A servo motor that drives the heavy axes of a robot needs its shaft: 600 a year. It gives 65 N m continuously and 120 N m at peak, turns at up to 4,000 rpm, and is held at rest by a 70 N m brake. Positions are in millimetres from the motor's mounting face, negative toward the driven gear:

- gear, 32 bore, from -44 to -6, with a 10 × 8 × 26 parallel key, held by an M10 screw through an end washer or a web in the gear
- lip seal on 35, from -5 to 2
- ball bearings 6207, 35 bore, from 9 to 26 and from 141 to 158
- magnet rotor, 42 bore, from 35 to 131
- brake hub, 32 bore, from 164 to 182
- resolver rotor, 12 bore, from 199 to 215

The magnet rotor, the brake hub and the resolver rotor are held by press fits alone: their bores are 0.04 smaller than the sizes above. The gear is warmed and must find a fixed stop. Gear oil reaches the seal.

Six pieces sit on this shaft, so its diameters have to step in an order that lets each one slide on. The 42 mm rotor seat is the thickest, and its ends at 26 and 141 are the shoulders for both bearings. From there the shaft steps down to 35, 32 and 12 at the rear, and to 35 and 32 at the gear.

The step from 35 to 32 at -6 is the gear's stop. The shaft ends at -43.5, half a millimetre inside the gear, so the screw's pull bears on the gear and not on the shaft's end. The M10 thread is 25 mm deep. With a 0.5 chamfer on the gear's bore and another on the step, the stop is a ring only 0.5 mm wide, and the gear's keyway takes 10 mm out of its length, which leaves 48 mm². A 12.9 screw at its full 83 N m pulls about 48 kN and would crush it at 1,000 MPa, so the screw is set to 30 N m, with threadlocker: about 17 kN, or 350 MPa.

Peak torque gives 16 × 120,000 / (π × 32³) = 19 MPa in the gear seat. The key is the tighter place: 7.5 kN on 16 mm of straight flank, 4.2 deep, is 112 MPa. Quenched and tempered 42CrMo4 carries both.

The shaft is turned against a tailstock and the keyway milled. All seats are ground in one holding, which keeps bearings, rotor and resolver on one axis. Both need a centre in each end: a 60° countersink, 13 across, at the mouth of the thread, which leaves 22 mm of it, and a 60° centre hole, 5.3 across, in the 12 mm end.

The seal's track has to be harder than the rest of the shaft. At 4,000 rpm the lip runs at 7.3 m/s, which calls for 55 HRC, and quenched and tempered 42CrMo4 has about 30. The lip would wear a groove and let gear oil into the motor and toward its brake. So before grinding, the 35 seat is induction-hardened to 55 HRC from -5 to 5, and this stretch is then plunge-ground, so that no spiral marks pump oil past the lip.

The part in CadQuery (millimetres):

```python
"""Large motor shaft."""

import cadquery as cq

SNUG = 0.014
STUB = 32
BEARING = 35  # bore of the 6207
KEY = 10
BEARING_Z = 26
REAR_BEARING_Z = 141
BRAKE_Z = 163
RESOLVER_Z = 198
STUB_Z = -43.5
SHOULDER_OF_STUB = -6
KEY_Z = -25
KEY_L = 26
KEY_DEPTH = 5  # DIN 6885: depth in the shaft
END_SCREW_L = 25  # the M10 is set to 30 N m, which the gear's narrow stop bears
PITCH = 1.5
TAP_DRILL = 8.5
END_Z = RESOLVER_Z + 18

JOURNAL = BEARING + SNUG  # the diameter that a bearing's inner ring is pressed on (k5)

# Diameter, from and to, chamfered ends: stub, front bearing, rotor, rear bearing, brake hub, resolver.
shaft_steps = [
    (STUB + SNUG, STUB_Z, SHOULDER_OF_STUB, "<Z"),
    (JOURNAL, SHOULDER_OF_STUB, BEARING_Z, "<Z"),
    (BEARING + 7, BEARING_Z, REAR_BEARING_Z, "<Z or >Z"),
    (JOURNAL, REAR_BEARING_Z, BRAKE_Z, ">Z"),
    (BEARING - 3, BRAKE_Z, BRAKE_Z + 19, ">Z"),
    (12, BRAKE_Z + 19, END_Z, ">Z"),
]

# the seal's track, z from -5 to 5, is induction-hardened to 55 HRC and plunge-ground
shaft = cq.Workplane("XY")
for across, z0, z1, ends in shaft_steps:
    step = (
        cq.Workplane("XY", origin=(0, 0, z0))
        .circle(across / 2)
        .extrude(z1 - z0)
        .faces(ends)
        .edges()
        .chamfer(0.5)
    )
    shaft = shaft.union(step)

keyseat = (
    cq.Workplane("YZ", origin=(STUB / 2 - KEY_DEPTH, 0, KEY_Z))
    .slot2D(KEY_L, KEY - SNUG, 90)
    .extrude(10)
)
shaft = shaft.cut(keyseat)

# Blind thread, drilled three pitches deeper.
shaft = (
    shaft.faces("<Z")
    .workplane(origin=(0, 0, STUB_Z))
    .cboreHole(TAP_DRILL, KEY, END_SCREW_L, depth=END_SCREW_L + 3 * PITCH)
)

# centres of 60 degrees for turning and grinding: at the thread's mouth, and in the resolver's end
stub_centre = (
    cq.Workplane("XZ", origin=(0, 0, STUB_Z))
    .polyline([(0, 0), (6.5, 0), (0, 11.26)])
    .close()
    .revolve(360, (0, 0, 0), (0, 1, 0))
)
resolver_centre = (
    cq.Workplane("XZ", origin=(0, 0, END_Z))
    .polyline([(0, 0), (2.65, 0), (1.25, -2.425), (1.25, -5.5), (0, -5.5)])
    .close()
    .revolve(360, (0, 0, 0), (0, 1, 0))
)

result = shaft.cut(stub_centre).cut(resolver_centre)
```
